We need the right side of an exhausted wet bench whose panels are also its frame. Measure y back from the bench's front face and z up from the floor.

The wall fills y 12 to 1140 and z 50 to 2030. A floor, a girder, the ceiling and the roof, all of polypropylene, join its inner face. It carries half the full bench: (3.4 kN dry + 2.7 kN of liquid and deck load) / 2 = 3 kN. Before assembly it hangs from two M8 eye bolts in its top edge.

A clear pane, 784 x 582 x 6 mm, lies flush in the outer face, centred at y 413, z 1308. Ten M4 x 14 steel screws on a 770 x 568 mm rectangle hold it, and must not come through to the HF and HCl vapour inside. Behind the view a baffle leans forward, its front running from y 980 at z 1292 to y 720 at z 1695. Make 20 a year.

The eye bolts set the thickness. An M8 thread in the edge of 20 mm sheet has 6 mm of wall on either side; 12 mm sheet would leave 2 mm. The panel weighs about 33 kg, so each eye lifts some 160 N.

Polypropylene stands the vapour and welds to its neighbours. The outline, window and recess are routed from one sheet, and the threads are tapped in a jig.

The window is 754 x 552 mm, which leaves the pane a 15 mm seat all round. Its upper rear corner is at y 790, z 1584, where the baffle's front is at y 792, so the whole opening looks into the work space. The recess is 6 mm deep and gives the pane 1 mm of play per side.

Under the recess 14 mm of sheet remains. The M4 threads go in 9.5 mm and stop 4.5 mm short of the vapour. Beside the window 24 + 350 = 374 mm of wall remain: 3000 N / (374 x 20) = 0.4 MPa. Only the window breaks the inner face: a blind hole there would hold acid condensate.

CAD program (build123d, mm):

```python
"""Right wall, laid flat with its inner face at z = 0 and its outer face up.

The origin is the wall's middle, at y 576, z 1040 in the bench; x runs to the bench's back and y to its top.
"""

import math
from build123d import *

class Area:
    """A rectangle: (x, y) on a level piece, (x, z) on one that faces forward, (y, z) on one that faces sideways."""
    def __init__(self, u0, u1, v0, v1):
        self.u0, self.u1, self.v0, self.v1 = u0, u1, v0, v1

    w = property(lambda a: a.u1 - a.u0)
    h = property(lambda a: a.v1 - a.v0)
    u = property(lambda a: (a.u0 + a.u1) / 2)
    v = property(lambda a: (a.v0 + a.v1) / 2)

    def grown(self, du, dv=None):
        dv = du if dv is None else dv
        return Area(self.u0 - du, self.u1 + du, self.v0 - dv, self.v1 + dv)

    def rim(self, across, up):
        """Evenly spaced places round the edge."""
        return [(self.u0 + self.w * i / (across - 1), self.v0 + self.h * k / (up - 1))
                for i in range(across) for k in range(up) if i in (0, across - 1) or k in (0, up - 1)]

    def spaced(self, pitch):
        """Places round the edge, that far apart at most."""
        return self.rim(math.ceil(self.w / pitch) + 1, math.ceil(self.h / pitch) + 1)


class Thread:
    """Runs from its mouth, or its tip, along way."""
    def __init__(self, d, pitch, at, way, length, male=False):
        self.d, self.pitch, self.at, self.way, self.length, self.male = d, pitch, at, way, length, male

    end = property(lambda t: Vector(t.at) + Vector(t.way) * t.length)
    core = property(lambda t: round(t.d - t.pitch, 1))


def about(u, v, w, h):
    return Area(u - w / 2, u + w / 2, v - h / 2, v + h / 2)


def row(middle, pitch, count):
    return [middle + pitch * (k - (count - 1) / 2) for k in range(count)]


FORE = (0, -1, 0)
DOWN = (0, 0, -1)
BASE = 50
DEPTH, TOP = 1140, 2030
SHEET = 12
SIDE = 20
THIN = 6
CORNER = 4
BLIND_M4 = 9.5
SIDE_WALL = Area(SHEET, DEPTH, BASE, TOP)
EYE_THREADS = [Thread(8, 1.25, (u, SIDE_WALL.h / 2, SIDE / 2), FORE, 24) for u in row(0, 800, 2)]  # to lift a side wall by
WINDOW = Area(36, 790, 1032, 1584)
PANE = WINDOW.grown(15)
PANE_SCREWS = WINDOW.grown(8).rim(4, 3)
PANE_THREADS = [Thread(4, 0.7, (y - SIDE_WALL.u, z - SIDE_WALL.v, SIDE - THIN), DOWN, BLIND_M4) for y, z in PANE_SCREWS]


def patch(area, r=0, mode=Mode.ADD):
    """A rectangle with corners of r; a slot where r is half its height."""
    with Locations((area.u, area.v)):
        if 2 * r >= area.h:
            SlotOverall(area.w, area.h, mode=mode)
        elif r:
            RectangleRounded(area.w, area.h, r, mode=mode)
        else:
            Rectangle(area.w, area.h, mode=mode)


def pad(area, z0, z1, r=0, on=Plane.XY, mode=Mode.ADD):
    with BuildSketch(on.offset(z0)) as outline:
        patch(area, r)
    extrude(outline.sketch, z1 - z0, dir=on.z_dir, mode=mode)


def pocket(area, z0, z1, r=0, on=Plane.XY):
    pad(area, z0, z1, r, on, Mode.SUBTRACT)


def boss(d, at, along, length, mode=Mode.ADD):
    with Locations(Plane(at, z_dir=along)):
        Cylinder(d / 2, length, align=(Align.CENTER, Align.CENTER, Align.MIN), mode=mode)


def bore(d, at, along, depth):
    boss(d, at, along, depth, Mode.SUBTRACT)


def tap(*threads):
    for t in threads:
        bore(t.d, t.at, t.way, t.length)


def plate(area, t, r=0, windows=(), holes=()):
    """A flat piece about its middle, from z = 0 to t. windows: (area, corner radius); holes: (diameter, places)."""
    with BuildPart() as part:
        with BuildSketch():
            with Locations((-area.u, -area.v)):
                patch(area, r)
                for window, corner in windows:
                    patch(window, corner, Mode.SUBTRACT)
                for d, places in holes:
                    with Locations(*places):
                        Circle(d / 2, mode=Mode.SUBTRACT)
        extrude(amount=t)
    return part.part


def within(area, other):
    """The other area, counted from the middle of the first."""
    return about(other.u - area.u, other.v - area.v, other.w, other.h)


with BuildPart() as part:
    add(plate(SIDE_WALL, SIDE, windows=[(WINDOW, CORNER)]))
    pocket(within(SIDE_WALL, PANE.grown(1)), SIDE - THIN, SIDE, 6)
    tap(*PANE_THREADS, *EYE_THREADS)

result = part.part
```
